- Holds a plastic rod guide behind the cover plate of a window fitting.
- Stack, as depths from the plate's outer face: steel plate 0 to 2 mm, steel channel 2 to 3 mm, then acetal down to a seat at 9.6 mm.
- Holes are 3.1 mm throughout. The plate's is countersunk 90 degrees, 1.2 mm deep. Beyond the seat the plastic has a 5 mm bore, open to 11.2 mm. A 1 mm deep hollow across the plastic's face is deepest at one edge of this bore, where the face lies at 10.2 mm.
- Nothing may stand proud of the plate or of the plastic.
- Load: only the guide's friction and a centring force of about 10 N; the drive force goes elsewhere.
- The plastic must not crack when the joint is closed.
- Damp air, 240 hours of salt spray. Needed: 1,000,000 a year.

One end has to close against acetal, and upsetting a solid shank would swell it and split the plastic. So the rivet is semi-tubular: a 2 mm bore runs from its end to 0.8 mm above the seat, and the thin 0.5 mm wall below the seat rolls outward with little force.

The rolled rim is 4.5 mm across and 0.5 mm high. It fits the 5 mm bore and ends at 10.1 mm. That is 1.1 mm below the plastic's outermost face, but only 0.1 mm below the hollow at the bore's edge, so the rim may be no higher than 0.6 mm when set.

At the other end a 90 degree head, 1.2 mm deep and 5.4 mm across, lies flush in the plate's countersink. The 3 mm shank has 0.1 mm of clearance in its holes, and the load on it is small.

The rivet is cold headed from soft C10C wire in two blows, the first for the head and the second for the hollow end. Zinc plating follows.

CAD program (CadQuery, mm):

```python
"""Guide rivet, drawn as set. z = 0 is the plate's outer face, and depths run toward -z."""

import cadquery as cq

RUN = 0.15  # running play, a side
SLIDE_PLAY = 0.1  # between the channel's folded edges and the rod
EDGE_R = 0.3  # on the rims of rivet heads
PLATE_T = 2
SINK = 1.2  # depth of the 90 degree countersinks
CHANNEL_T = 1
FOLD_R = 0.6  # inside the channel's folded edges
CHANNEL_H = 2 * (CHANNEL_T + FOLD_R)
RIVET_D = 3
RIVET_BORE = 2
RIVET_BORE_L = 0.8
RIVET_RIM_D = 4.5
RIVET_RIM_H = 0.5
ROD_T = 3
ROD_TOP = PLATE_T + CHANNEL_H + SLIDE_PLAY
ROD_BOTTOM = ROD_TOP + ROD_T
CLIP_T = 2.6
CLIP_SINK = 1.6
CLIP_TOP = ROD_BOTTOM + 2 * RUN
CLIP_BOTTOM = CLIP_TOP + CLIP_T
CLIP_SEAT = CLIP_BOTTOM - CLIP_SINK

rivet = (
    cq.Workplane("XZ")
    .polyline(
        [
            (0, 0),
            (RIVET_D / 2 + SINK, 0),
            (RIVET_D / 2, -SINK),
            (RIVET_D / 2, -CLIP_SEAT),
            # the hollow end, rolled over on the plastic's seat
            (RIVET_RIM_D / 2, -CLIP_SEAT),
            (RIVET_RIM_D / 2, -CLIP_SEAT - RIVET_RIM_H),
            (0, -CLIP_SEAT - RIVET_RIM_H),
        ]
    )
    .close()
    .revolve(360, (0, 0, 0), (0, 1, 0))
    .faces("<Z")
    .edges()
    .fillet(EDGE_R)
    .faces("<Z")
    .workplane(origin=(0, 0, 0))
    .hole(RIVET_BORE, RIVET_RIM_H + RIVET_BORE_L)
)

result = rivet
```
